- The upper plate of a gripper's left finger. The servo drives it, and it drives the right finger the opposite way at the same speed.
- Datum: its pivot, a 3.47 mm steel journal; "inwards" is towards the right finger.
- Pinion: 17 teeth, module 0.6, pressure angle 25°, full-thickness teeth; centre 3.9 mm inwards and 16.0 mm behind.
- Right finger: pivot 18 mm inwards, 30 teeth of the same module, each 0.06 mm thin.
- Lower finger plate: joined by two M4 screws through spacers 7 mm across, 15.2 mm outwards and 11.7 ahead, and 1.8 outwards and 39 ahead.
- Height free for it: 3.6 mm.
- Grips round objects of 25 to 55 mm; swings from 5° inwards to 42° outwards.
- Torque up to 0.3 N m, held at stall.
- Drive to stay visible; indoors; 1,000 a year.

Finger and gears are one plate, so no joint can slip between them. It is laser-cut from 3 mm clear acrylic, which leaves 0.6 mm of height free. The pivot's bore is reamed to 3.50 mm for 0.03 mm of play.

The 16.5 mm to the pinion asks for 38 teeth, and a ratio of 2.2. Only sectors are cut: eight teeth for the pinion and six of a 30-tooth wheel for the other finger, enough for 47° of swing. Roots are fully round, as acrylic cracks from notches. Backlash is 0.12 mm in each mesh. It comes off this plate on the pinion side, so the small pinion keeps its full teeth.

The gripping face is hollow, with a 21.5 mm radius. At 0° a 25 mm object touches it at mid-face. Objects over 43 mm don't fit the hollow and are held by the cusp, 39 mm ahead of the pivot.

Two windows lighten the plate and leave 3.3 mm rims, with bosses of 4.2 mm radius round the screws. A 2.2 mm eye lies near the tip.

CAD program (CadQuery, mm):

```python
"""Driving finger. Fitted turned over, on the left: the small sector meshes with the other finger, the large one with the pinion."""

from math import acos, atan2, cos, degrees, pi, radians, sin, sqrt, tan
import cadquery as cq

M4_HOLE = 4.2
MEDIUM = 3
CASE_L = 22.4
SHAFT_TO_END = 6.1
CASE_MID = SHAFT_TO_END - CASE_L / 2
GRIP_MODULE = 0.6
PINION_TEETH = 17
SECTOR_TEETH = 38
FINGER_TEETH = 30
PRESSURE_ANGLE = 25
FLANK_DEPTH = 0.85  # in modules under the pitch circle; from there the root is one full round
GRIP_BACKLASH = 0.2  # in modules, for each mesh; the pinion's teeth stay full
PIN_BORE = 3.5  # reamed in the geared fingers
FINGER_HUB_R = 7.5
FINGER_BACK = ((-18.5, 14.5), 38)  # centre and radius
FINGER_FACE = ((-18, 22.5), 21.5)
FINGER_CUSP_Y = 39
FINGER_TIP_Y = 50
FINGER_TIP_R = 0.8
FINGER_HOLLOW_R = 14
FINGER_NECK_R = 12
FINGER_NECK_ENDS = (-15, -80)  # angles on the hub and on the heel's boss
FINGER_ROOT_Y = 6
FINGER_RIM = 3.3
FINGER_SCREWS = [(15.2, 11.7), (1.8, 39)]
FINGER_BOSS_R = 4.2
FINGER_WINDOWS = [(8.5, 26.5, 1.5, 6), (29.5, 38, 1, 0)]  # from y, to y, corner radius, a wider one at the outer front corner
FINGER_EYE = ((-0.5, 45), 2.2)
DRIVING_SECTOR = range(-1, 5)
PINION_SECTOR = range(-2, 6)
PIVOT_X = GRIP_MODULE * FINGER_TEETH / 2
PINION_DX = PIVOT_X + CASE_MID
PINION_DY = sqrt((GRIP_MODULE * (PINION_TEETH + SECTOR_TEETH) / 2) ** 2 - PINION_DX**2)
MESH_ANGLE = degrees(atan2(PINION_DY, -PINION_DX))  # from the pinion to the left pivot


def polar(radius, angle, centre=(0, 0)):
    return (centre[0] + radius * cos(radians(angle)), centre[1] + radius * sin(radians(angle)))


def gear_sector(teeth, first, thinner, span):
    """A sector of involute spur teeth with round roots, numbered by `span` from the one at the angle `first`, `thinner` by so many modules."""
    alpha = radians(PRESSURE_ANGLE)
    pitch_r, step = GRIP_MODULE * teeth / 2, 360 / teeth
    base_r, tip_r = pitch_r * cos(alpha), pitch_r + GRIP_MODULE
    foot_r = max(base_r, pitch_r - GRIP_MODULE * FLANK_DEPTH)
    mid_r = 0.6 * foot_r + 0.4 * tip_r

    def half(radius):
        roll = acos(min(base_r / radius, 1))
        return degrees((pi / 2 - thinner) / teeth + tan(alpha) - alpha - tan(roll) + roll)

    edges = []
    for k in span:
        angle = first + k * step
        flanks = [
            [cq.Vector(*polar(r, angle + side * half(r))) for r in (tip_r, mid_r, foot_r)]
            for side in (-1, 1)
        ]
        edges.append(cq.Edge.makeLine(flanks[0][0], flanks[1][0]))
        for side, points in zip((-1, 1), flanks):
            flank = cq.Edge.makeThreePointArc(*points)
            foot, tangent = points[-1], flank.tangentAt(1)
            root_end = cq.Vector(*polar(foot_r, angle + side * (step - half(foot_r))))
            root = cq.Edge.makeTangentArc(foot, tangent, root_end)
            edges.append(flank)
            if k == span[0 if side < 0 else -1]:
                middle = root.positionAt(0.5)
                edges.append(cq.Edge.makeTangentArc(foot, tangent, middle))
                edges.append(cq.Edge.makeLine(middle, cq.Vector(0, 0, 0)))
            elif side > 0:
                edges.append(root)
    return cq.Workplane(obj=cq.Wire.assembleEdges(edges)).toPending().extrude(MEDIUM)


def arc_at(arc, y):
    """The point at height y on the right-hand side of an arc (centre, radius)."""
    (x0, y0), radius = arc
    return (x0 + sqrt(radius**2 - (y - y0) ** 2), y)


def finger_window(low, high, corner, shoulder):
    """Drawn smaller by the corner radius all round, then grown by it to round the corners."""
    window = (
        cq.Workplane()
        .pushPoints([FINGER_BACK[0]])
        .circle(FINGER_BACK[1] - FINGER_RIM - corner)
        .extrude(MEDIUM)
        .intersect(
            cq.Workplane(origin=(0, low + corner, 0))
            .box(FINGER_BACK[1], high - low - 2 * corner, MEDIUM, centered=False)
        )
        .cut(
            cq.Workplane()
            .pushPoints([FINGER_FACE[0]])
            .circle(FINGER_FACE[1] + FINGER_RIM + corner)
            .extrude(MEDIUM)
        )
        .cut(
            cq.Workplane()
            .pushPoints(FINGER_SCREWS)
            .circle(FINGER_BOSS_R + corner)
            .extrude(MEDIUM)
        )
    )
    if shoulder:
        window = window.edges("|Z").edges(">Y").edges(">X").fillet(shoulder - corner)
    return window.faces("<Z").wires().toPending().offset2D(corner).extrude(MEDIUM, combine=False)


def finger_outline():
    heel = FINGER_SCREWS[0]
    back_start = arc_at(FINGER_BACK, heel[1])
    cusp, root = arc_at(FINGER_FACE, FINGER_CUSP_Y), arc_at(FINGER_FACE, FINGER_ROOT_Y)
    tip = arc_at(FINGER_BACK, FINGER_TIP_Y)
    neck = polar(FINGER_HUB_R, FINGER_NECK_ENDS[0]), polar(FINGER_BOSS_R, FINGER_NECK_ENDS[1], heel)
    dx, dy = back_start[0] - neck[1][0], back_start[1] - neck[1][1]
    heel_r = (dx**2 + dy**2) / (2 * dx)  # upright where it meets the back
    return (
        cq.Workplane()
        .moveTo(*back_start)
        .radiusArc(tip, -FINGER_BACK[1])
        .radiusArc(cusp, FINGER_HOLLOW_R)
        .radiusArc(root, FINGER_FACE[1])
        .lineTo(*neck[0])
        .radiusArc(neck[1], FINGER_NECK_R)
        .radiusArc(back_start, -heel_r)
        .close()
        .extrude(MEDIUM)
        .edges("|Z")
        .edges(">Y")
        .fillet(FINGER_TIP_R)
        .union(cq.Workplane().circle(FINGER_HUB_R).extrude(MEDIUM))
    )


def finger_plate(bore, *sectors):
    plate = finger_outline()
    for sector in sectors:
        plate = plate.union(sector)
    for window in FINGER_WINDOWS:
        plate = plate.cut(finger_window(*window))
    return (
        plate.faces(">Z")
        .workplane(origin=(0, 0, 0))
        .pushPoints(FINGER_SCREWS)
        .hole(M4_HOLE)
        .pushPoints([FINGER_EYE[0]])
        .hole(FINGER_EYE[1])
        .pushPoints([(0, 0)])
        .hole(bore)
    )


small = gear_sector(FINGER_TEETH, 180 + 180 / FINGER_TEETH, GRIP_BACKLASH / 2, DRIVING_SECTOR)
large = gear_sector(SECTOR_TEETH, 360 - MESH_ANGLE + 180 / SECTOR_TEETH, GRIP_BACKLASH, PINION_SECTOR)

result = finger_plate(PIN_BORE, small, large)
```
